One of three equal skins that close the front half of a cylindrical instrument body.

- Each spans 120 degrees, between the middles of two bars. The bars are 30 mm wide, with flat outer faces 83.5 mm from the body's axis.
- Front end: enters a 3 mm deep recess of 89.25 mm radius, with flats 85.25 mm from the axis over the bars.
- Rear end: 481 mm behind the recess's floor is the centre of a 12 mm wide strap that covers the joint to the next skin. Its screws need a gap of 4 mm between the skins.
- A moving carriage inside reaches 84 mm from the axis, and a fixed bulkhead 85 mm, both under the skins' crowns.
- The skin must lift off sideways for service, between three rods of 19 mm diameter that run along the outside, 106.5 mm from the axis, over the middles of the bars. It carries no load but handling, and keeps out rain and dust with sealant.
- Yearly need: 36.

The bulkhead reaches 85 mm and the recess allows 89.25, so the skin has little more than 4 mm to live in. Sheet of 1.5 mm, with its outside at 89 mm, leaves 2.5 mm over the bulkhead and 3.5 mm over the carriage. I take 5052-H32, which bends and rolls well, laser-cut flat and then formed, so no tool has to be made for 36 a year.

The crown is rolled. At each side a gentle bend, 12 mm inside radius, turns it into a flat 24 mm wide. About 15 mm of that lies on the bar, enough for a bed of silicone, and it stops 0.2 mm short of the seam.

The length is 478.75 mm: 0.25 mm of play at the recess's floor and half of the 4 mm gap at the other end. The skin sits 2.75 mm deep in the recess, less than the gap, so it can slide back, come free and lift off. It is 147 mm wide, and the rods leave it 165 mm. It has no holes to seal.

The model, in CadQuery:

```python
"""Front panel: z is the body's axis; the skin runs from its front end at z = 0 toward -z, with its crown toward +y.

JOINT_Z and WEB_Z count from the body's front face, 27 mm ahead of the recess's floor.
"""

from math import acos, atan2, cos, degrees, hypot, radians, sin
import cadquery as cq

FRAME_T = 15
RING_T = 15
RECESS = 3
JOINT_Z = -508
JOINT_GAP = 4
PANEL_R, PANEL_FLAT, PANEL_T, PANEL_KNEE, PANEL_LAND, SEAM, PANEL_PLAY = 89, 85, 1.5, 13.5, 2, 0.2, 0.25
KNEE_ANGLE = degrees(acos((PANEL_FLAT - PANEL_KNEE) / hypot(PANEL_R - PANEL_KNEE, PANEL_LAND)) + atan2(PANEL_LAND, PANEL_R - PANEL_KNEE))
WEB_Z = -(FRAME_T + RING_T - RECESS)
FRONT_PANEL_L = WEB_Z - PANEL_PLAY - JOINT_Z - JOINT_GAP / 2
PANEL_FLANGE = (PANEL_R - PANEL_KNEE) * sin(radians(KNEE_ANGLE)) - PANEL_LAND * cos(radians(KNEE_ANGLE)) - SEAM
length = FRONT_PANEL_L

crown = 60 - KNEE_ANGLE


def polar(r, angle, along=0, start=(0, 0)):
    """The point r out from start at an angle clockwise from +y, then along the tangent."""
    a = radians(angle)
    return (start[0] + r * sin(a) + along * cos(a), start[1] + r * cos(a) - along * sin(a))


knee = polar(PANEL_R - PANEL_KNEE, crown, PANEL_LAND)  # the knee's centre
r_out, r_in = PANEL_R, PANEL_R - PANEL_T
k_out, k_in = PANEL_KNEE, PANEL_KNEE - PANEL_T
knee_mid = crown + KNEE_ANGLE / 2

skin = (
    cq.Workplane("XY")
    .moveTo(0, r_out)
    .threePointArc(polar(r_out, crown / 2), polar(r_out, crown))
    .lineTo(*polar(r_out, crown, PANEL_LAND))
    .threePointArc(polar(k_out, knee_mid, start=knee), polar(k_out, 60, start=knee))
    .lineTo(*polar(k_out, 60, PANEL_FLANGE, knee))
    .lineTo(*polar(k_in, 60, PANEL_FLANGE, knee))
    .lineTo(*polar(k_in, 60, start=knee))
    .threePointArc(polar(k_in, knee_mid, start=knee), polar(r_in, crown, PANEL_LAND))
    .lineTo(*polar(r_in, crown))
    .threePointArc(polar(r_in, crown / 2), (0, r_in))
    .close()
    .extrude(-length)
    .mirror("YZ", union=True)
)

result = skin
```
